Needed: 20,000 covers a year to close the underside of a small servo against mud and splashes. Datum: middle of the outer bottom face, z up, x toward the lead.

- Seam at z 11.2. The case above has a spigot 38.1 x 18.1, corners R1.55, 0.38 long, carrying a 0.5 cord ring; its corner room is 37.2 x 17.2.
- Four M2 screws on 35 x 15, heads 4 across and 1.6 high, seated at z 2 and not to protrude. Each carries a 2 x 0.5 rubber ring.
- Circuit board 16.2 wide, x -18 to 16.2, z 3.5 to 4.5, corners cut back to 2.4 inside the screws; motor terminals reach down to z 2.7. The motor itself, 17 across with its axis at x -9.75, reaches down into the cover to z 4.5. A 3 mm foam pad supports the board.
- Lead: three 1.4 cores abreast at z 8.8, in a rubber grommet with its top at z 10.82. In place the grommet is 9 wide for the outer 2.2, then 7 wide, 3.6 high, sides narrowing downward by 8 degrees. From z 9.5 down its outer 2.2 has a mouth 4.6 wide, open below, where the cores can turn down.
- Lead folded down, everything passes a 41 x 21 opening.
- Users must be able to prise it off.

The cover carries little load but has many small features, so it is moulded in PA6-GF30 with 0.5 degrees of draft on its tall walls; the reliefs, lugs and other short faces, none over 3.6 high, are straight. It is 40.2 x 20.2 at the rim, with a 1.4 floor. The foam is squeezed from 3 to 2.1 under the board.

Corner reliefs 2 deep sink the screw heads 0.4 below the face. A counterbore 2.8 across seals each screw's ring. Round the rim a recess 0.38 deep takes the spigot and squeezes its ring, and four corner lugs enter the case above.

At the lead's end a tapered notch holds the grommet, so it wedges as it is pushed down. Below it runs a gutter 6.8 wide and 2.2 deep. The folded cores are 4.2 wide and 1.4 thick, so they lie inside the outline. A notch 1.2 x 0.6 in the rim, at a corner of the opposite end, takes a blade to prise the cover off. It is 0.5 deep on the diagonal, where the lip outside the ring's recess is 0.8 wide, so 0.3 of lip stands between blade and ring. In the middle of that end the lip is only 0.4 wide: the notch would open into the recess, and the blade could nick the ring.

CAD program (FreeCAD, mm):

```python
"""Bottom cover."""

import FreeCAD as App
import Part
from FreeCAD import Vector
from math import radians, tan

CASE_L = 40
CASE_W = 20
COVER_H = 11.2
WALL = 1.4
DRAFT, ROOT_R = 0.5, 0.3  # of the mouldings
SCREW_X = 17.5
SCREW_Y = 7.5
SCREW_HOLE = 2.2
QUADRANTS = ((1, 1), (-1, 1), (-1, -1), (1, -1))
SCREWS = [(i * SCREW_X, j * SCREW_Y) for i, j in QUADRANTS]
COLUMN_R, LUG_H, LUG_PLAY, LEAD_IN = 2, 1.2, 0.1, 0.3  # lugs round the screws locate the cover in the case above
SEAL_INSET = 0.95
GROOVE_W = 0.65
GROOVE_H = 0.38
COVER_L, COVER_W, COVER_R = 40.2, 20.2, 1.6
RELIEF, RELIEF_DEPTH, RELIEF_R, RELIEF_EDGE, COVER_EDGE = 4.8, 2, 2.3, 0.3, 0.4
PRY_W, PRY_H, PRY_DEPTH = 1.2, 0.6, 0.5
RIM, LEDGE_WALL = 1.45, 1.2
SCREW_RING_D = 2.8
SCREW_RING_H = 0.6
GUTTER_W, GUTTER_DEPTH, GUTTER_WALL = 6.8, 2.2, 1.3  # the lead folds down into this gutter to pass a 41 x 21 servo bay
HEAD_W, NECK_W, NOTCH_H, NOTCH_TAPER = 9, 7, 3.6, 8  # the grommet lies flush in a tapered notch
SEAT_Z = COVER_H - GROOVE_H


def at_height(edges, z):
    return [e for e in edges if abs(e.CenterOfMass.z - z) < 0.01]


def outline(length, width, radius, centre):
    """A level rectangle with rounded corners."""
    x, y = length / 2 - radius, width / 2 - radius
    up = Vector(0, 0, 1)
    right = Part.makeLine(centre + Vector(x + radius, -y, 0), centre + Vector(x + radius, y, 0))
    back = Part.makeLine(centre + Vector(x, y + radius, 0), centre + Vector(-x, y + radius, 0))
    left = Part.makeLine(centre + Vector(-x - radius, y, 0), centre + Vector(-x - radius, -y, 0))
    front = Part.makeLine(centre + Vector(-x, -y - radius, 0), centre + Vector(x, -y - radius, 0))
    return Part.Wire([
        right,
        Part.makeCircle(radius, centre + Vector(x, y, 0), up, 0, 90),
        back,
        Part.makeCircle(radius, centre + Vector(-x, y, 0), up, 90, 180),
        left,
        Part.makeCircle(radius, centre + Vector(-x, -y, 0), up, 180, 270),
        front,
        Part.makeCircle(radius, centre + Vector(x, -y, 0), up, 270, 360),
    ])


def block(length, width, radius, centre, height, taper=0):
    """A rounded block that rises from centre, or hangs from it if height is negative, and narrows by taper."""
    start = outline(length, width, radius, centre)
    if taper == 0:
        return Part.Face(start).extrude(Vector(0, 0, height))
    inset = abs(height) * tan(radians(taper))
    end = outline(length - 2 * inset, width - 2 * inset, radius - inset, centre + Vector(0, 0, height))
    return Part.makeLoft([start, end], True, True)


def seal_line(outward=0):
    """The spigot that a seam's ring is stretched round, or a line so far outside it."""
    r = CASE_W / 2 - SCREW_Y - SEAL_INSET + outward
    return outline(2 * (SCREW_X + r), 2 * (SCREW_Y + r), r, Vector(0, 0, COVER_H))


def corners(radius, height, taper=0, size=10):
    """The four corners of the case, each reaching radius past its screw."""
    x, y = SCREW_X - radius + size / 2, SCREW_Y - radius + size / 2
    return Part.Compound([block(size, size, radius, Vector(i * x, j * y, 0), height, taper) for i, j in QUADRANTS])


def lugs():
    """Four lugs that stand on z = 0 and enter the corners of the centre case."""
    outer, inner = corners(COLUMN_R, LUG_H), corners(SCREW_HOLE / 2 + 0.1, LUG_H)
    length, width = CASE_L - 2 * (WALL + LUG_PLAY), CASE_W - 2 * (WALL + LUG_PLAY)
    pilot = Part.makeBox(length, width, LUG_H, Vector(-length / 2, -width / 2, 0))
    pilot = pilot.makeChamfer(LEAD_IN, at_height(pilot.Edges, LUG_H))
    return pilot.common(outer.cut(inner))


def cover_body():
    """The outside of the bottom cover, with the reliefs and holes for the screws and the lead's gutter."""
    body = block(COVER_L, COVER_W, COVER_R, Vector(0, 0, COVER_H), -COVER_H, DRAFT)
    for i, j in QUADRANTS:
        body = body.cut(block(2 * RELIEF, 2 * RELIEF, RELIEF_R, Vector(i * CASE_L / 2, j * CASE_W / 2, 0), RELIEF_DEPTH))
    rims = []
    for e in body.Edges:
        c = e.CenterOfMass
        if 0.1 < c.z < RELIEF_DEPTH + 0.1 and min(COVER_L / 2 - abs(c.x), COVER_W / 2 - abs(c.y)) < 0.7:
            rims.append(e)
    body = body.makeFillet(RELIEF_EDGE, rims)
    body = body.makeFillet(COVER_EDGE, at_height(body.Edges, 0))
    body = body.cut(block(2 * GUTTER_DEPTH, GUTTER_W, ROOT_R, Vector(COVER_L / 2, 0, SEAT_Z - NOTCH_H), -COVER_H, -DRAFT))
    depth = COVER_H - RELIEF_DEPTH
    for x, y in SCREWS:
        base = Vector(x, y, RELIEF_DEPTH)
        body = body.cut(Part.makeCylinder(SCREW_RING_D / 2, SCREW_RING_H, base))
        body = body.cut(Part.makeCone(SCREW_HOLE / 2 + depth * tan(radians(DRAFT)), SCREW_HOLE / 2, depth, base))
    return body


def notch(width, height, x, top):
    """A section of the grommet's notch, across the lead at x; it narrows downward from top."""
    a = width / 2
    b = a - height * tan(radians(NOTCH_TAPER))
    return Part.Face(Part.makePolygon([
        Vector(x, -a, top),
        Vector(x, -b, top - height),
        Vector(x, b, top - height),
        Vector(x, a, top),
        Vector(x, -a, top),
    ]))


body, seat, pilots = cover_body(), Part.Face(seal_line(GROOVE_W)), lugs()
columns = corners(COLUMN_R + COVER_H * tan(radians(DRAFT)), COVER_H, DRAFT)
ledges = corners(RELIEF_R + LEDGE_WALL, RELIEF_DEPTH + LEDGE_WALL)
flare = 2 * GROOVE_H * tan(radians(NOTCH_TAPER))
head, neck = (notch(width + flare, NOTCH_H + GROOVE_H, COVER_L / 2, COVER_H) for width in (HEAD_W, NECK_W))

room_l = COVER_L - RIM - GUTTER_DEPTH - GUTTER_WALL
room = block(room_l, COVER_W - 2 * RIM, ROOT_R, Vector(RIM - COVER_L / 2 + room_l / 2, 0, COVER_H), WALL - COVER_H, DRAFT)
room = room.cut(columns).cut(ledges)
room = room.makeFillet(ROOT_R, at_height(room.Edges, WALL))

cover = body.cut(room)
cover = cover.cut(seat.extrude(Vector(0, 0, -GROOVE_H)))  # takes the centre case's spigot with its ring
cover = cover.fuse(pilots.translated(Vector(0, 0, SEAT_Z))).removeSplitter()
cover = cover.cut(head.extrude(Vector(-GUTTER_DEPTH, 0, 0)))
cover = cover.cut(neck.extrude(Vector(-GUTTER_DEPTH - 2 * GUTTER_WALL, 0, 0)))

# pry notch, at a corner, where the lip outside the seal is widest
pry = Part.makeBox(2 * PRY_DEPTH, PRY_W, PRY_H, Vector(-COVER_R - PRY_DEPTH, -PRY_W / 2, -PRY_H))
pry.Placement = App.Placement(
    Vector(COVER_R - COVER_L / 2, COVER_R - COVER_W / 2, COVER_H), App.Rotation(Vector(0, 0, 1), 45)
)
cover = cover.cut(pry)

result = cover.removeSplitter()
Part.show(result)
```
